- Closes the rear end of a ballast tube under a model submarine and tightens its seal. Two are needed a year.
- Tube: 17.46 mm outside, 15.86 mm bore, cut square.
- The seal is a rubber bung in the bore, 15.5 mm in diameter and 9.5 mm long when free. An M4 × 18 stud runs through it to a nut 4 mm thick at its far side. Rubber keeps its volume, so the bung fills the bore and grips the tube once it is squeezed to about 9 mm, and 5 mm of stud is left for this piece.
- The piece turns on the stud, pushes on the bung, and must let no water through itself.
- Pupils open it at the poolside to change weights, with nothing but a coin.
- It trails behind the tube under water and gets knocked on tiles.

It is a screw head, a pusher and a fairing in one, turned from PVC rod, which ignores pool water. A spigot 15.66 mm in diameter enters the tube by 4 mm. Its 0.2 mm of play lets it turn, and its flat end bears on nearly the whole bung.

Outside, it matches the tube's 17.46 mm, with a rim of 0.5 mm and then a round end, so no edge catches on tiles. Across the tip runs a slot 2.4 mm wide and 2.5 mm deep for the coin.

The M4 thread goes 7.1 mm deep for the stud's 5, so the stud doesn't bottom before the bung is squeezed. Thread and slot come from opposite ends and must not meet: the drill's point stops 1.4 mm short of the slot's floor, and that web keeps the water out.

The part in build123d (millimetres):

```python
"""Skid tail."""

from math import radians, tan
from build123d import *

PITCH = {2: 0.4, 2.5: 0.45, 3: 0.5, 4: 0.7, 6: 1}
SKID_D = 17.462
SKID_WALL = 0.8
SKID_BORE = SKID_D - 2 * SKID_WALL
TAIL_LAP = 4
TAIL_THREAD = 7.1
COIN_SLOT_W, COIN_SLOT_DEPTH = 2.381, 2.5  # across the tip along x, for the coin that screws the plug up
GLUE_GAP = 0.1


def section(*corners):
    """Half section about z. A corner is (r, z), or (r, z, "C", chamfer), (r, z, "R", fillet) or (r, z, "A", radius of the arc that ends there)."""
    with BuildSketch(Plane.XZ) as sketch:
        with BuildLine():
            for a, b in zip(corners, corners[1:] + corners[:1]):
                if b[2:3] == ("A",):
                    RadiusArc(a[:2], b[:2], b[3])
                else:
                    Line(a[:2], b[:2])
        make_face()
        for r, z, kind, size in (c for c in corners if c[2:3] in (("C",), ("R",))):
            (chamfer if kind == "C" else fillet)(sketch.vertices().sort_by_distance((r, z, 0))[0], size)
    return sketch.sketch


def drill_depth(size, thread):
    """How deep the tap drill goes for so much thread."""
    return thread + 1.75 * PITCH[size]


def blind_hole(d, depth, core=None, core_depth=None):
    """A drilled hole from z = 0 down; with a core, a thread of diameter d and the drilled hole beyond it."""
    steps = [(d / 2, -depth), (core / 2, -depth), (core / 2, -core_depth)] if core else [(d / 2, -depth)]
    r, z = steps[-1]
    with BuildPart() as hole:
        revolve(section((0, 0.5), (d / 2, 0.5), *steps, (0, z - r / tan(radians(59)))), Axis.Z)
    return hole.part


def tapped_hole(size, thread):
    return blind_hole(size, thread, size - PITCH[size], drill_depth(size, thread))


SKID_TIP = SKID_D / 2 + 0.5


def skid_end_section(lap):
    r, seat = SKID_D / 2, (SKID_BORE - 2 * GLUE_GAP) / 2
    return section((0, -lap), (seat, -lap, "C", 0.5), (seat, 0), (r, 0), (r, 0.5), (0, SKID_TIP, "A", -r))


with BuildPart() as tail:
    revolve(skid_end_section(TAIL_LAP), Axis.Z)
    with Locations(Pos(0, 0, -TAIL_LAP) * Rot(180, 0, 0)):
        add(tapped_hole(4, TAIL_THREAD), mode=Mode.SUBTRACT)
    with Locations((0, 0, SKID_TIP)):
        Box(SKID_D, COIN_SLOT_W, 2 * COIN_SLOT_DEPTH, mode=Mode.SUBTRACT)

result = tail.part
```
